- Lower spring of a prosthetic foot: it cushions heel strike and lets the sole tilt.
- Axes in mm from the shell floor below the leg's axis: x to the little toe, y rearward, z up.
- Toes: upper face bonded flat at z 5.5, from the tips (y −155) back to y −97. Two toes, 7 apart at y −112, where the caps allow 4 thickness, less toward the tips. Dowels of 4 at x ±19, y −128.
- An elastic pad of 0.5 lies between the toes of the two springs. The upper spring is glued to it only from 5 ahead of the dowels to the tips, and just bears on it further back.
- Aramid tape, 0.5 thick, is wound round both springs at each toe, from y −123 to −113, over outer edges rounded to 2. It takes the pull of the heel's leverage, 2.5 kN on the two toes.
- Upper spring's underside: z 13.3 at y −62, 17.3 at −42, 21.4 at −26, 30.2 at −4. The plate may lever on it.
- Heel stands at z 10, y 38. The shell ends at y 65 and is 75 wide.
- Each step: 1,956 N at y 38. The heel must sink at least 6 and follow side slopes of 12°.
- Sea water and grit.
- 2,000 a year; one large tool for left and right feet; no autoclave.

Heel strike bends this plate about the place where it meets the upper spring. I put that at y −42, with a 0.3 mm gap when unloaded. The bending moment there is 1,956 × 0.08 = 156 N m. About 9.2 mm of glass-epoxy laminate takes it at about 240 MPa, against 350 in fatigue. The plate thins to 4.5 mm at the heel, where the moment fades, and that adds a little softness.

A 3 mm slot splits the heel and runs forward to y −58, so that the halves twist over a long length. The toes' slot ends at y −83 in a 12 mm hole, which spreads the strain of unequal toes. A bridge of 19 mm joins the halves. Shear beside that hole limits how often steep slopes can be walked.

The plate is cured in a heated matched mould, with 1° of draft on its flanks. The blank is symmetrical, so one mould serves both feet and the router cuts the toes.

CAD program (build123d, mm):

```python
"""Sole plate."""

import functools
from math import cos, radians, sin, tan
from build123d import *

SLOT = 3
DRAFT = 1  # the flanks leave a matched mould; such springs are usually routed square from a panel
SOLE_EDGE = 0.8
SOLE_UNDER_R = 5
SOLE_TIP_HEM = 4.5
TRIM = 1  # moulded stock ahead of the toes
DOWEL_HOLE = 4.1
MOUTH_Y, BOND_Z = -112, 5.5  # the caps' mouths and this plate's bond face: the toes' own y and z count from here
BOND, PAD_END = 0.5, 15  # the elastic layer between the springs
KEEL_TOE, KEEL_WEDGE = 5.5, 2.5  # thickness at the mouth, and taper toward the tip
SOLE_TOE, SOLE_WEDGE = 4, 3
TOE_DOWEL_X, TOE_DOWEL_Y = 19, -16
WRAP_FROM = -11
WRAP_TO = -1
WRAP_HALF = 31
WRAP_R = 2
PILOT_R, RUN_OUT_STEP = 0.5, 0.05  # the cutter that rounds the wraps' seats leaves a run-out at each end
TOE_GAP, TOE_HALF, TOE_ROOT = 7, 31.5, 3  # the trimmed outline starts TOE_ROOT behind the mouth
GAP_DRAFT = 0.6  # lets the caps leave their moulds
FLARE_FROM, FLARE_TO, FLARE_R = 7, 19, 12
LITTLE_L, LITTLE_TIP, LITTLE_SWEEP, LITTLE_R, INNER_R = 43, 12, 58, 8, 1  # the lateral toe
BIG_L, BIG_OUT, BIG_IN, BIG_SWEEP, BIG_R = 42, -26, -17, 600, 3  # the medial toe
NOTCH_X, NOTCH_Y, NOTCH_R, SHOULDER_R = -16, -22.5, 10, 1.5  # room for a sandal's thong
SEAT_Z = 86
HEEL_Y, HEEL_R, HEEL_T, HEEL_LIFT = 55, 14, 4.5, 3
HEEL_RISE = 10  # the shoe's heel height
SOLE_TOP = [(-80, 8.5), (-62, 12.8), (-42, 17), (-22, 20.9), (0, 20.4), (20, 17.1), (38, HEEL_RISE + HEEL_T), (HEEL_Y, 15)]
SOLE_UNDER = [(-98, 1), (-80, 2), (-62, 4.5), (-42, 7.7), (-22, 10.8), (0, 11.8), (20, 10.4), (38, HEEL_RISE), (HEEL_Y, 10.5)]
SOLE_HEM = [(-112, -2), (-80, -0.5), (-42, 7.3), (-22, 10.4), (0, 11.3), (38, 6.5), (HEEL_Y, 7)]
SOLE_WIDTH = [(-165, 61), (-135, 61.5), (-110, 61.5), (-85, 58.5), (-65, 53.5), (-42, 49), (0, 48.5), (60, 49)]
SOLE_SLOT_END, HEEL_SLOT_END = -83, -58
RELIEF_D = 12  # the toes' slot ends in a round hole, which spreads their twist on a side slope


def way(degrees):
    """A direction in the side view, rising from +y."""
    return Vector(cos(radians(degrees)), sin(radians(degrees)))


def across(y, z, degrees):
    """A plane across the foot through (y, z), whose own y rises by this angle."""
    return Plane((0, y, z), x_dir=(1, 0, 0), z_dir=(0, -sin(radians(degrees)), cos(radians(degrees))))


def side(plane, along, above=0):
    """A point given on such a plane, as it lies in the side view."""
    point = plane.from_local_coords((0, along, above))
    return Vector(point.Y, point.Z)


def round_corners(sketch, corners):
    for corner, radius in corners:
        fillet(sketch.vertices().sort_by_distance(corner)[0], radius)


TOE = across(MOUTH_Y, BOND_Z, 0)
FLIP = Rot(180, 0, 0)
TOE_DOWELS = [(-TOE_DOWEL_X, TOE_DOWEL_Y), (TOE_DOWEL_X, TOE_DOWEL_Y)]
BLANK_TIP = -LITTLE_L - TRIM


def toe_top(y):
    return BOND + KEEL_TOE + y * tan(radians(KEEL_WEDGE))


def toe_under(y):
    return -SOLE_TOE - y * tan(radians(SOLE_WEDGE))


def sole_faces():
    """Upper and lower face of the sole plate in the side view, each from the toe to the heel."""
    with BuildLine() as top:
        arch = Spline(side(TOE, PAD_END), *SOLE_TOP, tangents=(way(0), way(HEEL_LIFT)))
        Line(side(TOE, BLANK_TIP), arch @ 0)
    with BuildLine() as under:
        arch = Spline(side(TOE, 0, toe_under(0)), *SOLE_UNDER, tangents=(way(-SOLE_WEDGE), way(HEEL_LIFT)))
        Line(side(TOE, BLANK_TIP, toe_under(BLANK_TIP)), arch @ 0)
    return top.wire(), under.wire()


def sole_hem():
    """Where the round of the sole plate's lower edges ends, in the side view."""
    with BuildLine() as hem:
        Spline(side(TOE, BLANK_TIP, toe_under(BLANK_TIP) - SOLE_TIP_HEM), *SOLE_HEM, tangents=(way(0), way(HEEL_LIFT)))
    return hem.wire()


def ends(wire):
    """The front and the rear end of a face in the side view."""
    return sorted((wire @ 0, wire @ 1), key=lambda point: point.X)


def beyond(line, tilt, land, level):
    """The side view of all that lies between a line, drawn on by a land at each end, and a level along a mould's pull."""
    along, pull = way(tilt), way(tilt + 90)
    toe, far = ends(line)
    lands = [far + along * land, toe - along * land]
    with BuildSketch() as view:
        with BuildLine():
            add(line)
            Polyline(far, lands[0], *(point + pull * (level - point.dot(pull)) for point in lands), lands[1], toe)
        make_face()
    return view.sketch


def flanks(rows, parting):
    """The room between a spring's two flanks, drafted along the mould's pull, from rows of (y, z, width)."""
    spots = [parting.to_local_coords(Vector(width / 2, y, z)) for y, z, width in rows]
    with BuildPart() as room:
        for level in (min(p.Z for p in spots) - 20, max(p.Z for p in spots) + 20):
            edge = [Vector(p.X - (level - p.Z) * tan(radians(DRAFT)), p.Y) for p in spots]
            with BuildSketch(parting.offset(level)):
                with BuildLine():
                    add(Edge.make_spline(edge, parameters=[p.Y for p in spots]))
                    mirror(about=Plane.YZ)
                    for end in (edge[0], edge[-1]):
                        Line(end, (-end.X, end.Y))
                make_face()
        loft(ruled=True)
    return room.part


def rim_edges(part, facing):
    """The edges round one broad side of a spring, but for the end at the toes."""
    broad = [face for face in part.faces() if face.bounding_box().size.X > 40 and face.area > 800 and face.normal_at().dot(facing) > 0]
    edges = [edge for face in broad for edge in face.edges()]
    return [edge for edge in edges if sum(edge.is_same(other) for other in edges) == 1 and edge.center().Y > MOUTH_Y - LITTLE_L]


def spring_blank(faces, hem, rows, tilt, corner_r, top_r, under_r):
    """A leaf spring as it leaves the mould, with square toes and no slots."""
    (top, under), parting, flank = faces, across(0, 0, tilt), Plane.YZ.offset(-2 * TOE_HALF)
    room, below = flanks(rows, parting), beyond(under, tilt, under_r, -SEAT_Z)
    with BuildPart() as blank:
        with BuildSketch(flank):
            with BuildLine():
                add([top, hem])
                for upper, lower in zip(ends(top), ends(hem)):
                    Line(upper, lower)
            make_face()
        extrude(amount=4 * TOE_HALF, dir=flank.z_dir)
        add(room, mode=Mode.INTERSECT)
        far_end = blank.faces().sort_by(Axis(parting.origin, parting.y_dir))[-1]
        fillet(far_end.edges().sort_by(SortBy.LENGTH)[:2], corner_r)
        fillet(rim_edges(blank.part, -parting.z_dir), under_r)
        fillet(rim_edges(blank.part, parting.z_dir), top_r)
        extrude(flank * below, amount=4 * TOE_HALF, dir=flank.z_dir, mode=Mode.SUBTRACT)
    return blank.part


@functools.cache
def sole_blank():
    return spring_blank(sole_faces(), sole_hem(), [(y, HEEL_RISE, width) for y, width in SOLE_WIDTH], 0, HEEL_R, SOLE_EDGE, SOLE_UNDER_R)


@functools.cache
def toe_plan(hand):
    """One toe from above: hand 1 is the lateral toe, -1 the medial one with the sandal notch."""
    def inner(y):
        return hand * (TOE_GAP / 2 + (TOE_ROOT - y) * tan(radians(GAP_DRAFT))), y

    root = (hand * TOE_HALF, TOE_ROOT)
    with BuildSketch() as plan:
        with BuildLine():
            if hand > 0:
                corners = [((LITTLE_TIP, -LITTLE_L), LITTLE_R), (inner(-LITTLE_L), INNER_R)]
                RadiusArc(root, corners[0][0], LITTLE_SWEEP)
            else:
                corners = [((BIG_OUT, -BIG_L), BIG_R), ((BIG_IN, -BIG_L), BIG_R), ((NOTCH_X, NOTCH_Y), NOTCH_R), (inner(NOTCH_Y), SHOULDER_R)]
                RadiusArc(corners[0][0], root, BIG_SWEEP)
            Polyline(*(corner for corner, _ in corners), inner(TOE_ROOT), root)
        make_face()
        round_corners(plan, corners)
    return plan.sketch


def flare_plan():
    """The slot's wide mouth just behind the caps."""
    right = [(TOE_GAP / 2, 0), (TOE_GAP / 2, FLARE_FROM), (SLOT / 2, FLARE_TO), (SLOT / 2, FLARE_TO + SLOT)]
    with BuildSketch() as flare:
        Polygon(*right, *((-x, y) for x, y in reversed(right)), align=None)
        round_corners(flare, [((hand * x, y), FLARE_R) for x, y in right[1:3] for hand in (1, -1)])
    return flare.sketch


def toe_waste(slot_end):
    """What the router takes off a blank: all round the two toes, the slot between them, and their dowel holes."""
    toes, flare = [toe_plan(1), toe_plan(-1)], flare_plan()
    with BuildSketch() as waste:
        with Locations((0, TOE_ROOT)):
            Rectangle(3 * TOE_HALF, 2 * LITTLE_L, align=(Align.CENTER, Align.MAX))
        add(toes, mode=Mode.SUBTRACT)
        add(flare)
        with Locations((0, (slot_end - MOUTH_Y) / 2)):
            SlotOverall(slot_end - MOUTH_Y, SLOT, rotation=90)
        with Locations(TOE_DOWELS):
            Circle(DOWEL_HOLE / 2)
    return waste.sketch


def toe_side(start, end, on_faces):
    """The bonded toes in the side view, grown on their two faces."""
    with BuildSketch() as view:
        Polygon((start, toe_under(start) - on_faces), (end, toe_under(end) - on_faces), (end, toe_top(end) + on_faces), (start, toe_top(start) + on_faces), align=None)
    return view.sketch


def toe_body(hand, round_sides, view, half=2 * TOE_HALF):
    """One bonded toe within a side view, grown at its sides."""
    plan = toe_plan(hand)
    with BuildPart() as body:
        with BuildSketch():
            add(plan)
            offset(amount=round_sides)
        extrude(amount=2 * SOLE_TOE, both=True)
        extrude(Plane.YZ * view, amount=half, both=True, mode=Mode.INTERSECT)
    return body.part


def side_edges(body):
    """The edges in which a toe's upper and lower face meet its sides."""
    edges = [edge for face in body.faces() if abs(face.normal_at().Z) > 0.9 for edge in face.edges()]
    square_ends = [edge for face in body.faces().filter_by(Axis.Y) if face.bounding_box().size.X > TOE_HALF / 2 for edge in face.edges()]
    return [edge for edge in edges if sum(edge.is_same(other) for other in edges + square_ends) == 1]


@functools.cache
def toe_band(hand, grown, start, end, corner_r, half=2 * TOE_HALF):
    """A length of one toe with the rounded edges that the wrap runs over, grown all round."""
    body = toe_body(hand, grown, toe_side(start, end, grown), half)
    with BuildPart() as band:
        add(body)
        fillet(side_edges(band.part), corner_r)
    return band.part


@functools.cache
def wrap_seats():
    """What the router rounds off the toes' outer edges, under the wraps."""
    bands = [toe_band(hand, 0, WRAP_FROM, WRAP_TO, WRAP_R, WRAP_HALF) for hand in (1, -1)]
    with BuildPart() as waste:
        extrude(Plane.YZ * toe_side(WRAP_FROM, WRAP_TO, WRAP_R), amount=2 * TOE_HALF, both=True)
        add(bands, mode=Mode.SUBTRACT)
    return TOE * waste.part


def seat_plan(hand, grown):
    """The length of one toe that its wrap runs round, from above, grown at its sides."""
    plan = toe_plan(hand)
    with BuildSketch() as seat:
        add(plan)
        offset(amount=grown)
        with Locations((0, (WRAP_FROM + WRAP_TO) / 2)):
            Rectangle(2 * (WRAP_HALF + grown), WRAP_TO - WRAP_FROM, mode=Mode.INTERSECT)
    return seat.sketch


def run_outs(face, turn):
    """What the rounding cutter takes beyond both ends of the seats, on one face of the toes."""
    rim = PILOT_R + WRAP_R
    stops = [corner for hand in (1, -1) for end in seat_plan(hand, PILOT_R + RUN_OUT_STEP).edges().filter_by(Axis.X) for corner in end.vertices()]
    with BuildPart() as cutter:
        with Locations((0, 0, RUN_OUT_STEP - WRAP_R)):
            Cylinder(rim, 2 * WRAP_R, align=(Align.CENTER, Align.CENTER, Align.MIN))
            Torus(rim, WRAP_R, mode=Mode.SUBTRACT)
    return [TOE.location * Pos(stop.X, stop.Y, face(stop.Y)) * turn * cutter.part for stop in stops]


blank, waste, seats, seat_ends = sole_blank(), toe_waste(SOLE_SLOT_END), wrap_seats(), run_outs(toe_under, FLIP)
with BuildPart() as sole:
    add(blank)
    extrude(TOE * waste, amount=SEAT_Z, both=True, mode=Mode.SUBTRACT)
    add(seat_ends, mode=Mode.SUBTRACT)
    add(seats, mode=Mode.SUBTRACT)
    with BuildSketch():
        with Locations((0, HEEL_Y)):
            SlotOverall(2 * (HEEL_Y - HEEL_SLOT_END), SLOT, rotation=90)
        with Locations((0, SOLE_SLOT_END)):
            Circle(RELIEF_D / 2)
    extrude(amount=SEAT_Z, mode=Mode.SUBTRACT)

result = sole.part
```
